Carries the belt's idler pulley at the end of a linear axis. Datum: the base's centreline, its seat plane (z = 0), and the end cap's seat (x = 0).

- Base: seats at y ±29.5 to ±59, side lips at ±60. Between the seats is a channel 40 deep. M5 threads at x 11, 34, 57, 80, y ±52; 6 mm pins at x 46, 7 high: a round one at y −52, and at y +52 a diamond pin with play along y.
- Pulley: 43 across, on a 10 mm upright pin at x 46, y −6.4. Its stack fills z −25.75 to +5.75. The pin's head takes an M3 screw 8 mm towards +y.
- Belt pull: 1,600 N towards +x at z −10.
- End cap: M4 at (y, z) ±16, −31 and ±36, +19.
- Belt guard, rear face: M5 at ±20, +11.5.
- Bumper post on top: M6 at x 71.5, y ±11; 6,500 N towards −x at z 36.5.
- Rails begin at x 100. Beyond x 77 the carriage passes at z 28.
- 600 a year.

A pin held only at its top would bend under 1,600 N, so the block grips it above and below the pulley. That gives a deck on two feet, with a jaw hanging into the channel from one web. The section is constant, so it is a 6063-T6 extrusion, sawn 95 mm long and milled where it seats.

The window is 32 mm high and leaves the 31.5 mm stack 0.5 mm of play. The web stands only on the +y side, 1.9 mm from the pulley's flange; the other side is open. It is 11.5 mm thick. Half the belt's pull, 800 N at 29 mm, twists it with about 6 MPa.

The deck's top is at z 25, 3 mm under the carriage. Counterbores 3.5 mm deep let the 5 mm screw heads rise only 1.5 mm.

At 117.5 mm wide the block drops between the lips. Two 6.02 mm holes slip over the pins, so it returns to its place after service.

The part in CadQuery (millimetres):

```python
"""Idler block. The brief's datum lies at x = 4, z = 45 here."""

import math
import cadquery as cq

SIDES = (-1, 1)
PITCH = {2: 0.4, 3: 0.5, 4: 0.7, 5: 0.8, 6: 1.0}  # metric coarse threads
CORE = {2: 1.6, 3: 2.5, 4: 3.3, 5: 4.2, 6: 5.0}  # tap drills
CLEAR = {2: 2.4, 3: 3.4, 4: 4.5, 5: 5.5, 6: 6.6}  # clearance holes
COUNTERBORE = {4: 7.5, 5: 9.5, 6: 11}
LEAD_IN = 0.5
OVERRUN = 5  # from each end of the stroke to its bumper
STROKE_START = 230  # middle of the carriage at the idler end
FRONT_X = 4
SEAT_Z = 45
FOOT_Y = 52  # the feet's screws and pins
CARRIAGE_L = 260
DOWEL_D = 6
DOWEL_DEPTH = 9
RECESS_L = 22
CAP_SCREWS = [(s * y, z) for y, z in ((16, 14), (36, 64)) for s in SIDES]
END_THREAD = 9
BELT_PITCH = 5


def pitch_r(teeth):
    return teeth * BELT_PITCH / (2 * math.pi)


DRIVE_PULLEY, IDLER_PULLEY = 21, 24  # teeth
WINDOW_Z0, WINDOW_Z1 = 19, 51  # the pulley's room
IDLER_X, SHAFT_Y = 50, -4
STRAND_Y = SHAFT_Y + pitch_r(DRIVE_PULLEY)  # the clamped strand runs parallel to the rails
IDLER_Y = STRAND_Y - pitch_r(IDLER_PULLEY)
IDLER_BLOCK_X1, IDLER_TOP = 99, 70
IDLER_SCREWS = [(15 + 23 * k, s * FOOT_Y) for s in SIDES for k in range(4)]
IDLER_SCREW_SINK = 3.5  # the carriage's end passes over their heads
IDLER_DOWELS = [(IDLER_X, s * FOOT_Y) for s in SIDES]
END_BLOCK_W, FOOT_IN, FOOT_EDGE, WEB_Y0, WEB_Y1 = 117.5, 46, 2, 17, 28.5
IDLER_FLOOR_Z, IDLER_NOSE_Y, IDLER_DECK_Z = 9, -26, 58
IDLER_BEARING = (10, 26, 8)  # 6000-2RS, in the pulley; its bore sets the pin's hole
PIN_SCREW_R = 8
PIN_THREAD = 6
BUMPER_H = 32
POST_T = 19
POST_SCREW_Y = 11
POST_X = STROKE_START - CARRIAGE_L / 2 + RECESS_L - OVERRUN - BUMPER_H - POST_T / 2
BRACKET_THREAD = 12
BRACKET_SCREWS = [(s * 20, 56.5) for s in SIDES]  # for the belt guard
DOWEL_SLIP = 0.02


def tapped(size, depth):
    """A blind thread, drilled three pitches deeper, as cboreHole's sizes."""
    return CORE[size], size, depth, depth + 3 * PITCH[size]


def lead_in(d):
    """A hole with a 45 degree lead-in, as cskHole's sizes."""
    return d, d + 2 * LEAD_IN, 90


def idler_block_section():
    """The extrusion: a deck on two feet, and a jaw below that holds the pin's other end."""
    side = END_BLOCK_W / 2
    return [
        (-side, IDLER_TOP), (-side, SEAT_Z + FOOT_EDGE), (-side + FOOT_EDGE, SEAT_Z), (-FOOT_IN, SEAT_Z), (-FOOT_IN, IDLER_DECK_Z),
        (IDLER_NOSE_Y, IDLER_DECK_Z), (IDLER_NOSE_Y, WINDOW_Z1), (WEB_Y0, WINDOW_Z1), (WEB_Y0, WINDOW_Z0), (IDLER_NOSE_Y, WINDOW_Z0),
        (IDLER_NOSE_Y, IDLER_FLOOR_Z), (WEB_Y1, IDLER_FLOOR_Z), (WEB_Y1, IDLER_DECK_Z), (FOOT_IN, IDLER_DECK_Z), (FOOT_IN, SEAT_Z),
        (side - FOOT_EDGE, SEAT_Z), (side, SEAT_Z + FOOT_EDGE), (side, IDLER_TOP),
    ]


block = (
    cq.Workplane("YZ", origin=(FRONT_X, 0, 0))
    .polyline(idler_block_section())
    .close()
    .extrude(IDLER_BLOCK_X1 - FRONT_X)
    .edges("|X")
    .filter(lambda e: abs(e.Center().y) < FOOT_IN + 1 and abs(e.Center().z - SEAT_Z) > 0.01)
    .fillet(2)
)

# Feet: screws from the top, dowels from the seat
block = (
    block.copyWorkplane(cq.Workplane("XY", origin=(0, 0, IDLER_TOP)))
    .pushPoints(IDLER_SCREWS)
    .cboreHole(CLEAR[5], COUNTERBORE[5], IDLER_SCREW_SINK)
)
seat = cq.Workplane(cq.Plane(origin=(0, 0, SEAT_Z), xDir=(1, 0, 0), normal=(0, 0, -1)))
block = (
    block.copyWorkplane(seat)
    .pushPoints(IDLER_DOWELS)
    .cskHole(*lead_in(DOWEL_D + DOWEL_SLIP), DOWEL_DEPTH)
    .pushPoints(IDLER_DOWELS)
    .hole(DOWEL_D - 0.2, DOWEL_DEPTH + 2)
)

# Deck: the pulley's pin, its screw and the bumper post's screws
block = (
    block.copyWorkplane(cq.Workplane("XY", origin=(0, 0, IDLER_TOP)))
    .pushPoints([(IDLER_X, IDLER_Y)])
    .cskHole(*lead_in(IDLER_BEARING[0]))
    .pushPoints([(IDLER_X, IDLER_Y + PIN_SCREW_R)])
    .cboreHole(*tapped(3, PIN_THREAD))
    .pushPoints([(POST_X, s * POST_SCREW_Y) for s in SIDES])
    .hole(6, IDLER_TOP - WINDOW_Z1)
)

# Ends: the cap in front, the bracket at the rear
block = (
    block.faces("<X")
    .workplane(origin=(0, 0, 0))
    .pushPoints(CAP_SCREWS)
    .cboreHole(*tapped(4, END_THREAD))
    .faces(">X")
    .workplane(origin=(0, 0, 0))
    .pushPoints(BRACKET_SCREWS)
    .cboreHole(*tapped(5, BRACKET_THREAD))
)

result = block
```
